Mains enters a rack power shelf through a window 41 wide and 31 high in its 1 mm steel rear panel, and the installer wires the terminal behind it with the shelf already in the rack. What is needed is a closure for that window that carries an M25 cable gland on the window's centre and can be moved back along the fitted cable. The gland's locknut, inside, is 30 mm across flats. Outside, there is room for 31 mm to either side of the centre and 20 mm above and below it. A tug on the cable, say 100 N, must not loosen the closure, and it must be earthed through its fixing. 3,000 a year, indoors.

A flat plate on the outside does this: undo it, and plate, gland and nut slide back together, since the nut, 30 mm across flats, passes the 31 mm window with two flats level. Its corners are 34.6 mm apart and it sits in the window when the plate is on, so two flats must be held parallel to the plate's long edges while the gland is tightened. I make it 60 × 39 with 2 mm corners, which overlaps the window by 9.5 mm at the sides and 4 mm above and below.

The side overlap is larger because the two M3 screws go there, 25.5 mm from the centre. Their 3.4 mm holes start 3.3 mm outside the window, and their heads clear the gland's hexagon, whose corners reach 17.3 mm. A 100 N tug puts 50 N on each screw.

The gland hole is 25.4 mm. The plate is 1 mm galvanised steel, laser-cut, tumbled to take off the edges a hand meets, and powder-coated. The powder is masked round both screws, so toothed washers earth the plate.

The part in CadQuery (millimetres):

```python
"""Inlet plate. Carries the gland, and slides back along the cable: the mains terminal is wired through its window, in the rack.

Drawn in its place in the shelf, with Y to the rear and Z up: the window's centre is at X 25, Z 21.8, and the rear panel's outer face at Y 350.
"""

import cadquery as cq

T = 1  # sheet
DEPTH = 350
HEIGHT = 43.6
MID = HEIGHT / 2
CLEAR = {3: 3.4, 4: 4.5, 6: 6.6}  # clearance holes
MAINS_X = 25
GLAND_D = 25
INLET_PLATE = (60, 39)
INLET_SCREWS = [(s * (INLET_PLATE[0] / 2 - 4.5), 0) for s in (-1, 1)]  # from the plate's centre

inlet = (
    cq.Workplane("XZ", origin=(MAINS_X, DEPTH, MID))
    .rect(*INLET_PLATE)
    .extrude(-T)
    .edges("|Y")
    .fillet(2)
    .faces("<Y")
    .workplane(origin=(MAINS_X, DEPTH, MID))
    .hole(GLAND_D + 0.4)
    .pushPoints(INLET_SCREWS)
    .hole(CLEAR[3])
)

result = inlet
```
